A robot plays a keyboard, and this is the piece that touches the keys.

Measured from the fingertip's joint axis, forward and down:
1. It sits on a flat underneath a smooth plastic cover. The flat starts 23.5 mm forward and 2.6 mm down, at a square step about 5 mm deep, and slopes down 11° toward the tip. A slot 7.2 mm wide, for the finger's bone, runs open along its middle, through the step and up to 33.1 mm forward.
2. The cover is 13.8 mm wide there, 12.4 mm at 41 mm forward and 9.2 mm at 44.5 mm, and it ends at 46 mm. The two should look like one finger.
3. The fingertip points 28° downward when it meets a key and 37° when the key is fully down.
4. Force on the key: up to 10 N, four times a second. It must not slip or click.
5. White keys are 22 mm wide.
6. No deeper than 13 mm below the axis. 400 a year; replaceable.

Grip and a quiet landing ask for rubber, and the shape is a free curve that must flow into the cover. I compression mould it in NBR, which grips the key and wears well. One flat side lets it leave a simple two-part mould.

The flat is the glued face, about 23 mm long, so a worn pad can be peeled off and a new one bonded on. Up to 33 mm forward it is glued only on both sides of the slot; the key presses further forward, where the plastic is solid. The sides continue the cover's outline, 13.8 mm at the widest. On a 22 mm key that leaves 4 mm on each side.

The pad is about 5 mm thick, so it can give under 10 N before the hard cover is felt. Its lowest point lies about 11 mm under the joint axis and 41 mm forward, and from there it curves up to the tip. Since the finger points 28° to 37° down on the key, contact rolls over this rounded front instead of standing on an edge.

CAD program (CadQuery, mm):

```python
"""Fingertip pad. Its glued face is z = 0. The origin is where the cover's flat starts, and x runs down along the flat toward the tip.
TIP_SKIN and the pad's place are measured from the fingertip's joint axis: x forward, z up."""

import math
import cadquery as cq

TIP_START = 7.3
TIP_SKIN = ((TIP_START, 7.4, -7, 7.1, 3), (16, 7, -7, 6.7, 2.6), (25, 6.9, -8, 5.4, 2.4), (34, 6.9, -10, 2.6, 2.3), (41, 6.2, -11.2, -0.4, 2.2), (44.5, 4.6, -11, -3, 2), (46, 2, -9.2, -5.8, 2))
PAD_START, PAD_Z, PAD_SLOPE = 23.5, -2.6, 11


def oval(z, x0, x1, y0, y1, fullness, count=24):
    """Points round a section across z: fullness 2 is an ellipse, 6 nearly a rectangle."""
    turns = [k * math.tau / count for k in range(count)]
    reach = [(abs(math.cos(t)) ** fullness + abs(math.sin(t)) ** fullness) ** (-1 / fullness) for t in turns]
    return [cq.Vector((x0 + x1 + (x1 - x0) * r * math.cos(t)) / 2, (y0 + y1 + (y1 - y0) * r * math.sin(t)) / 2, z) for t, r in zip(turns, reach)]


def outline(*row):
    points = oval(*row)
    return cq.Wire.assembleEdges([cq.Edge.makeSpline(points, periodic=True, parameters=list(range(len(points) + 1)))])


def curve_through(rows, steps):
    """Gives the row at any distance along smooth curves that pass through the rows, steps apart, and never overshoot them."""
    rates = [[(v - u) / h for u, v in zip(a, b)] for a, b, h in zip(rows, rows[1:], steps)]
    slopes = [rates[0], *([2 * p * q / (p + q) if p * q > 0 else 0 for p, q in zip(a, b)] for a, b in zip(rates, rates[1:])), rates[-1]]

    def row_at(s):
        s, k = min(max(s, 0), sum(steps)), 0
        while k < len(steps) - 1 and s > steps[k]:
            s, k = s - steps[k], k + 1
        t, h = s / steps[k], steps[k]
        return [(1 + 2 * t) * (1 - t) ** 2 * a + t * (1 - t) ** 2 * h * p + t * t * (3 - 2 * t) * b + t * t * (t - 1) * h * q
                for a, b, p, q in zip(rows[k], rows[k + 1], slopes[k], slopes[k + 1])]
    return row_at


def even(rows, count):
    steps = [math.hypot(b[0] - a[0], max(abs(v - u) for u, v in zip(a[1:5], b[1:5]))) for a, b in zip(rows, rows[1:])]
    row_at = curve_through(rows, steps)
    return [row_at(i * sum(steps) / (count - 1)) for i in range(count)]


def sections(rows, count, plane):
    """Evenly spaced sections through rows (z, half width, y0, y1, fullness)."""
    return [outline(*row).moved(plane.location) for row in even([(r[0], -r[1], *r[1:]) for r in rows], count)]


ALONG = cq.Plane.named("YZ")  # sections across the fingertip

tip = (
    cq.Workplane(obj=cq.Solid.makeLoft(sections(TIP_SKIN, 16, ALONG)))
    .translate((-PAD_START, 0, -PAD_Z))
    .rotate((0, 0, 0), (0, 1, 0), -PAD_SLOPE)
)
below_flat = cq.Workplane(origin=(0.1, 0, -10)).box(30 - 0.1, 20, 10, centered=(False, True, False))

result = tip.intersect(below_flat)
```
